A motor's front bearing, 80 mm outside with a 40 mm bore, must be held in its shield against 250 N along the shaft, and this part clamps its outer ring from inside the motor. Taking the bearing's inner face as datum, the shield's 110 mm hub ends 0.25 mm short of it. The outer ring's side face spans 68 to 78 mm, the inner ring reaches 52 mm and turns with a 47 mm shaft collar, and the rotor's balancing disc begins 42 mm past the datum. Four M5 screws come through the shield from outside on a 98 mm circle, with their ends 8 mm past the datum, and are tightened to 3 N m before the rotor goes into the housing; 1,500 a year.

Nuts could be reached from the side at that stage, but each would have to be held with a spanner beside the rotor's magnets. So the plate itself takes the threads, and it is steel: S235, 6.35 mm thick, gives an M5 screw nearly eight turns. The screws reach 1.65 mm beyond it, so the whole thickness is used.

A flat ring is enough. Its outside matches the 110 mm hub. The 70 mm hole lets it press on the bearing's outer ring from 70 to 78 mm, and leaves 9 mm all round to the turning inner ring. Because the hub ends 0.25 mm short, the plate always meets the bearing first and needs no step or shim. The screws pull 10 mm outside the 78 mm edge of the pressed face, so they bend the ring: at 3 N m, or about 3 kN a screw, it sees some 190 MPa at the screw holes, against a yield point of 235, and its rim dips 0.15 mm, so the gap stays open. The 5.5 N m usual for M5 would make it yield, so 3 N m must not be exceeded.

It is laser cut, drilled and tapped in a jig, and zinc plated against rust.

The part in CadQuery (millimetres):

```python
"""Bearing retainer."""

import cadquery as cq

FRONT_HUB_D = 110
RETAINER_BORE, RETAINER_T, RETAINER_CIRCLE = 70, 6.35, 98
RETAINER_SCREW = 5

result = (
    cq.Workplane("XY")
    .circle(FRONT_HUB_D / 2)
    .circle(RETAINER_BORE / 2)
    .polarArray(RETAINER_CIRCLE / 2, 45, 360, 4)
    .circle(RETAINER_SCREW / 2)
    .extrude(RETAINER_T)
)
```
